A transformer's steel core is held between the base and the top plate of its frame. A pad above and below keeps core and frame electrically apart, since the core may be earthed at one point only.

Datum is the core's centre, seen from above. The core is two loops side by side, 465 mm long together, 250 mm wide and 688 mm high; the frame's faces are 700 mm apart. Each loop's top is flat only from 80 to 152 mm out from the centre. Steel bands 0.46 mm thick run lengthwise over both, within 36 mm of the centre line. Frame uprights stand 235 mm out at each end.

The earth strip, 25 x 0.76 mm, rises between the loops 70 mm in front of the centre and passes the upper pad. The core weighs 407 kg; trucks add 1 g of upward rebound. Hot oil; 800 pads a year.

This is a flat insulating spacer with two openings, so I cut it from pressboard, which keeps its insulation in hot oil. At 6 mm the board is too thick and dense for a steel-rule die, which would crush and split its edges, so a CNC router cuts it; an 8 mm cutter passes the slot and the 5 mm corners, and 800 a year need no die. The same pad serves top and bottom; the slot is simply unused below.

The frame leaves 700 - 688 = 12 mm, so each pad is 6 mm thick. The upper one's gauge is chosen at assembly, to take up the scatter in the core's height.

The outline is 444 x 250 mm: the core's full width, and 13 mm clear of the uprights. A window of 384 x 80 mm clears the bands by 4 mm a side. Without it the core would rest on the bands, which stand 0.46 mm proud. 

It bears on four areas of 72 x 85 mm. The core's 4.0 kN over 24,480 mm² is 0.16 MPa, which is little for pressboard.

The earth strip passes through a slot 35 x 10 mm.

The model, in FreeCAD:

```python
"""Core pad."""

import FreeCAD as App
import Part
from FreeCAD import Vector

STRIP_W = 250
CORE_BUILD = 75
WINDOW_W = 82
CORE_BAND_W = 32
CORE_BAND_Y = 20
CORE_EARTH_Y = -70
CORE_EARTH_W = 25
CORE_EARTH_SLOT = 10
LOOP_W = WINDOW_W + 2 * CORE_BUILD
PAD_T = 6
PAD, PAD_WINDOW, PAD_CORNER = (2 * LOOP_W - 20, STRIP_W), (2 * LOOP_W - 80, 2 * CORE_BAND_Y + CORE_BAND_W + 8), 5


def rounded_plate(length, width):
    plate = Part.makeBox(length, width, PAD_T, Vector(-length / 2, -width / 2, 0))
    corners = [e for e in plate.Edges if e.BoundBox.ZLength > PAD_T / 2]
    return plate.makeFillet(PAD_CORNER, corners)


def earth_strip_slot():
    r = CORE_EARTH_SLOT / 2
    y0 = CORE_EARTH_Y - CORE_EARTH_W / 2
    y1 = CORE_EARTH_Y + CORE_EARTH_W / 2
    edges = [
        Part.LineSegment(Vector(r, y0, 0), Vector(r, y1, 0)).toShape(),
        Part.Arc(Vector(r, y1, 0), Vector(0, y1 + r, 0), Vector(-r, y1, 0)).toShape(),
        Part.LineSegment(Vector(-r, y1, 0), Vector(-r, y0, 0)).toShape(),
        Part.Arc(Vector(-r, y0, 0), Vector(0, y0 - r, 0), Vector(r, y0, 0)).toShape(),
    ]
    return Part.Face(Part.Wire(edges))


pad = rounded_plate(*PAD)
pad = pad.cut(rounded_plate(*PAD_WINDOW))  # clears the core bands
pad = pad.cut(earth_strip_slot().extrude(Vector(0, 0, PAD_T)))

result = pad
Part.show(result)
```
